In a crossed-roller guide with 31 mm of travel each way, this is the fixed middle bar, with rollers on both sides.

Datum: guide axis along y, z up.
- Seat on the base at z -2.5, M2 threads below at x 0, y ±10 and ±30; a low shoulder at x 3.9 squares the bar.
- The slide's roof is at z 2.5.
- Rollers 1.5 diameter, 1.4 long, crossed, centred at x ±4.25, z 0. The opposite bars have faces at x ±4.6 and 90 degree grooves 0.75 deep.
- Each cage is 46 long and moves 15.5 each way; M1.6 screws in the bar's ends must keep it in.
- Sideways 56 N from the drive; 10 N down, up to 65 mm from the middle.
- Some play is wanted before preloading.
- Quantity: 120 a year.

Line contact under preload calls for hard, true grooves, so the bar is milled from 440C flat bar, hardened and ground.

Its length follows from the cage, whose end reaches 23 + 15.5 = 38.5 from the middle. An 80 mm bar leaves 1.5 to the end screws as a reserve for creep.

The section is 7.8 wide and 4.5 high, which stays 0.5 below the slide's roof. The grooves are 90 degrees and 0.75 deep, like the opposite ones. Their roots lie 2.2 apart, so the flanks are 2.2/√2 = 1.56 apart, and a 1.5 roller goes in with a little play that preloading takes out.

Four M2 screws are sunk from above in 4.2 counterbores. These leave 1 mm to the groove roots. Each end has two M1.6 threads, 3.2 deep, for the end screws.

CAD program (CadQuery, mm):

```python
"""Long centre bar."""

import cadquery as cq

SEATS = {1.6: (2, 3.4, 1.7), 2: (2.2, 4.2, 2.2), 4: (4.5, 8, 3.5)}  # by thread: clearance hole, counterbore, its depth
LONG_BAR = 80
BAR_W = 3.9
BAR_H = 4.5
BAR_SEAT = 2.5
VEE_DEEP = 0.75
END_DEEP = 3.2
CENTRE_GRID = (1, 20, 1, 4)


def mirrored(half):
    return [(-x, y) for x, y in half] + half[::-1]


def vee(x, z, deep):
    return [(x, z + deep), (x - deep, z), (x, z - deep)]


CENTRE_SECTION = mirrored([(BAR_W, BAR_H - BAR_SEAT), *vee(BAR_W, 0, VEE_DEEP), (BAR_W, -BAR_SEAT)])

bar = (
    cq.Workplane("XZ")
    .polyline(CENTRE_SECTION)
    .close()
    .extrude(LONG_BAR / 2, both=True)
    .faces(">Z")
    .workplane(origin=(0, 0, 0))
    .rarray(*CENTRE_GRID)
    .cboreHole(*SEATS[2])
)
for end in ("<Y", ">Y"):
    bar = bar.faces(end).workplane(origin=(0, 0, 0)).rarray(BAR_W, 1, 2, 1).hole(1.6, END_DEEP)

result = bar
```
